Please design a stop that keeps a 5.8 kg battery from sliding on a robot's floor sheet. The same stop serves three times, once ahead of the battery and once on each side, so we need six a year.

The battery is 181 x 167 x 76 mm with plain upright faces. In a knock of 5 g it pushes on one stop with 285 N. Measured from the battery's face, the floor sheet (2.28 mm) has two 4.9 mm holes 15.5 mm out and 30 mm apart. Leave the battery 0.5 mm of play.

Two limits on height: a motor hangs 19.8 mm above the floor over the side stops, and to come out the battery can be raised by only 18 mm before it is slid forward over the front stop. Dry, indoors.

An angle folded from sheet gives a face for the battery and a foot to fix it by. It is 2.28 mm 5052-H32, cut by laser with one bend, and two 4.8 mm blind rivets hold it through the floor's holes.

The upright is 16 mm high. It passes 3.8 mm under the motor, and the battery clears it within the 18 mm of lift. The foot points away from the battery and is 25 mm long, so a push on the upright presses the foot's far end onto the floor. At worst that pulls each rivet with 285 x 16 / 10 / 2 = 228 N.

The stop is 50 mm long. If the whole push lands on its upper edge, the foot is weakest, at the rivet holes: 285 x 14.9 / 35 = 121 MPa. The alloy yields at about 190.

The part in CadQuery (millimetres):

```python
"""Battery stop. The origin lies on the floor sheet in the plane of the upright's face, 0.5 from the battery's face; x runs away from the battery, z up."""

import cadquery as cq

SKIN = 2.28
RIVET_HOLE = 4.9
STOP_L, STOP_H, STOP_FOOT, STOP_HOLES, STOP_REACH = 50, 16, 25, 30, 15

angle = (
    cq.Workplane("XZ")
    .polyline([(0, STOP_H), (0, 0), (STOP_FOOT, 0), (STOP_FOOT, SKIN), (SKIN, SKIN), (SKIN, STOP_H)])
    .close()
    .extrude(STOP_L / 2, both=True)
    .edges(cq.selectors.NearestToPointSelector((SKIN, 0, SKIN)))
    .fillet(SKIN)
    .edges(cq.selectors.NearestToPointSelector((0, 0, 0)))
    .fillet(2 * SKIN)
)

angle = (
    angle.copyWorkplane(cq.Workplane("XY"))
    .pushPoints([(STOP_REACH, -STOP_HOLES / 2), (STOP_REACH, STOP_HOLES / 2)])
    .circle(RIVET_HOLE / 2)
    .cutBlind(SKIN)
)

result = angle
```
